This piece carries both rear legs of a folding drum stand and slides on its mast. Heights count from the leg pivots.

- Mast: 43 mm outside, with four dovetail grooves at 90°. Their floors lie 18.2 mm from the axis and are 12.6 mm wide, with 55° flanks. Another collar passes on the front half, so stay at least 1 mm behind the mast's centre plane.
- Legs: 60° to either side of straight back, each on a 6 mm bolt 43 mm from the mast's axis. Each leg has two ears, 15.4 mm apart inside.
- With a leg spread, its end face starts 7 mm outside and 19 mm above the pivot and slopes up and out at 44°. A 6 mm dome stands on it.
- When folding, the piece must stop against a ring whose underside is 102 mm above the pivots.

An M6 hand screw, tightened to 1.5 N m, locks it on the rear groove. Each leg pushes 210 N inward and 157 N up. Outdoor use; 2,000 a year.

The piece has to slide, lock and leave the front of the mast free, so I make it a half tube whose edges hook into the two side grooves with 0.3 mm of play. Tightening the screw pulls it backward and wedges the hooks. At 1.5 N m the screw gives about 1,250 N, and friction of 0.2 at tip and hooks holds at least 500 N against the legs' 314 N.

It is 6061-T6, sawn from an extruded profile that already has the hooks, the ears and a boss. The boss gives the M6 thread 8.7 mm. The ears are 3 mm thick and 15 mm over each pair, which leaves 0.2 mm a side in the leg's ears.

The top end, 102 mm above the pivots, is the folding stop. The piece runs 43 mm below them, and its 145 mm length resists tilting. Milling shapes the ears: a 4.5 mm radius notch above each pivot, then a 45° edge, clears the spread leg's end. Anodising finishes it.

CAD program (FreeCAD, mm):

```python
"""Rear leg collar."""

import FreeCAD as App
import Part
from FreeCAD import Vector
from math import acos, atan2, cos, degrees, hypot, radians, sin, tan

M6 = 6
PIVOT_D = 6.2
BLEND = 1.5
TUBE_D, FLOOR, GROOVE, TUBE_PLAY = 43, 18.2, 12.6, 0.3
DOVETAIL = 55
LIP_R = 0.4
HOOK_R = 0.3
FLUTE_R = 1.2
FINE_FLUTE = 0.3
FLUTE_STEP = 3
REAR_REACH = 43
HALF_GAP, BAND_T, BAND_W, EAR_T, EAR_R, EARS_W = 1.5, 4.5, 10, 3, 9, 15
TWIN_FLUTES = (24, 34)
BOSS_W, BOSS_R = 14, 30.5
EARS = (-60, 60)
STOCK, FOOT, TOP, BOTTOM, SCREW, WALL = 52.5, 30, 102, -43, 35, 3.2
HEIGHT = TOP - BOTTOM
NOTCH_R, NOTCH_AT, NOTCH_SLOPE, NOTCH_L = 4.5, 100, 45, 14

ORIGIN = Vector(0, 0, 0)
X_AXIS, Y_AXIS, Z_AXIS = Vector(1, 0, 0), Vector(0, 1, 0), Vector(0, 0, 1)


def polar(length, angle):
    return Vector(length * cos(radians(angle)), length * sin(radians(angle)), 0)


def rod(radius, centre=ORIGIN):
    """An upright cylinder over the collar's height."""
    return Part.makeCylinder(radius, HEIGHT, centre + Vector(0, 0, BOTTOM))


def bar(x, y, length, width):
    """An upright box over the collar's height, from its corner at x, y."""
    return Part.makeBox(length, width, HEIGHT, Vector(x, y, BOTTOM))


def upright_edges(shape):
    return [e for e in shape.Edges if e.BoundBox.ZLength > HEIGHT / 2]


def grooved():
    """The room for a tube with two opposite dovetail grooves, play included."""
    floor = FLOOR + TUBE_PLAY
    half = GROOVE / 2 - TUBE_PLAY / tan(radians(DOVETAIL / 2))
    depth = TUBE_D / 2 - FLOOR + 1
    top = half - depth / tan(radians(DOVETAIL))
    outline = Part.makePolygon([
        Vector(-half, floor, BOTTOM),
        Vector(half, floor, BOTTOM),
        Vector(top, floor + depth, BOTTOM),
        Vector(-top, floor + depth, BOTTOM),
        Vector(-half, floor, BOTTOM),
    ])
    groove = Part.Face(outline).extrude(Vector(0, 0, HEIGHT))
    hooks = [e for e in upright_edges(groove) if e.CenterOfMass.y < floor + 0.01]
    groove = groove.makeFillet(HOOK_R, hooks)

    room = rod(TUBE_D / 2 + TUBE_PLAY).cut(groove).cut(groove.rotated(ORIGIN, Z_AXIS, 180))
    room = room.removeSplitter()
    lips = [e for e in upright_edges(room) if abs(e.CenterOfMass.y) > TUBE_D / 2 - 1]
    return room.makeFillet(LIP_R + TUBE_PLAY, lips)


def half_collar():
    """A half tube whose edges hook into two opposite grooves, with a boss for a screw on its back."""
    outer = TUBE_D / 2 + WALL
    boss = bar(0, -BOSS_W / 2, BOSS_R, BOSS_W)
    boss = boss.makeFillet(BLEND, upright_edges(boss))

    band_r = TUBE_D / 2 + BAND_T
    band = bar(-BAND_W, -band_r, 2 * BAND_W, 2 * band_r)
    band = band.makeFillet(BLEND, upright_edges(band))
    middle = (HALF_GAP + BAND_W) / 2
    for x in (middle - FLUTE_STEP / 2, middle + FLUTE_STEP / 2):
        for sign in (1, -1):
            band = band.cut(rod(FLUTE_R, Vector(x, sign * (band_r + FLUTE_R - FINE_FLUTE), 0)))

    ears = []
    for angle in EARS:
        for y in (-EARS_W / 2, EARS_W / 2 - EAR_T):
            ears.append(bar(0, y, STOCK, EAR_T).rotated(ORIGIN, Z_AXIS, angle))

    body = rod(outer).multiFuse([boss, band] + ears).removeSplitter()
    corners = [
        e for e in upright_edges(body)
        if abs(hypot(e.CenterOfMass.x, e.CenterOfMass.y) - outer) < 0.01
    ]
    body = body.makeFillet(BLEND, corners)

    for angle in TWIN_FLUTES:
        for sign in (1, -1):
            body = body.cut(rod(FLUTE_R, polar(outer + FLUTE_R - FINE_FLUTE, sign * angle)))
    other_half = bar(HALF_GAP - STOCK, -1.5 * STOCK, STOCK, 3 * STOCK)
    return body.cut(grooved()).cut(other_half)


def ear_edge():
    """The milled edge of a pair of ears: x from the tube's axis, y up from the pivot."""
    centre = Vector(REAR_REACH, 0, 0)
    low, high = Vector(FOOT, BOTTOM, 0), Vector(FOOT, TOP, 0)
    v = low - centre
    start = degrees(atan2(v.y, v.x) + acos(EAR_R / v.Length))
    tangent = centre + polar(EAR_R, start)
    ear_end = centre + polar(EAR_R, NOTCH_AT)

    # a notch clears the top of the spread leg
    notch_centre = centre + polar(EAR_R + NOTCH_R, NOTCH_AT)
    notch_middle = notch_centre + polar(NOTCH_R, (NOTCH_AT + 180 + NOTCH_SLOPE + 90) / 2)
    notch_end = notch_centre + polar(NOTCH_R, NOTCH_SLOPE + 90)
    corner = notch_end + polar(NOTCH_L, NOTCH_SLOPE)
    rise = degrees(atan2(high.y - corner.y, high.x - corner.x))
    setback = NOTCH_R * tan(radians(rise - NOTCH_SLOPE) / 2)
    bend = corner - polar(setback, NOTCH_SLOPE)
    bend_centre = bend + polar(NOTCH_R, NOTCH_SLOPE + 90)
    bend_middle = bend_centre + polar(NOTCH_R, (NOTCH_SLOPE + rise) / 2 - 90)
    bend_end = corner + polar(setback, rise)

    return [
        Part.LineSegment(low, tangent).toShape(),
        Part.Arc(tangent, centre + polar(EAR_R, (start + NOTCH_AT) / 2), ear_end).toShape(),
        Part.Arc(ear_end, notch_middle, notch_end).toShape(),
        Part.LineSegment(notch_end, bend).toShape(),
        Part.Arc(bend, bend_middle, bend_end).toShape(),
        Part.LineSegment(bend_end, high).toShape(),
    ]


reach = EARS_W / 2 + BLEND
outside = Part.makePolygon([
    Vector(FOOT, TOP, 0),
    Vector(STOCK + 1, TOP, 0),
    Vector(STOCK + 1, BOTTOM, 0),
    Vector(FOOT, BOTTOM, 0),
])
waste = (
    Part.Face(Part.Wire(ear_edge() + outside.Edges))
    .extrude(Vector(0, 0, 2 * reach))
    .translated(Vector(0, 0, -reach))
    .rotated(ORIGIN, X_AXIS, 90)
)
pivot = Part.makeCylinder(PIVOT_D / 2, 2 * reach, Vector(REAR_REACH, -reach, 0), Y_AXIS)

piece = half_collar()
for angle in EARS:
    piece = piece.cut(waste.rotated(ORIGIN, Z_AXIS, angle))
    piece = piece.cut(pivot.rotated(ORIGIN, Z_AXIS, angle))

screw = Part.makeCylinder(M6 / 2, BOSS_R, Vector(0, 0, SCREW), X_AXIS)
result = piece.cut(screw).removeSplitter()
Part.show(result)
```
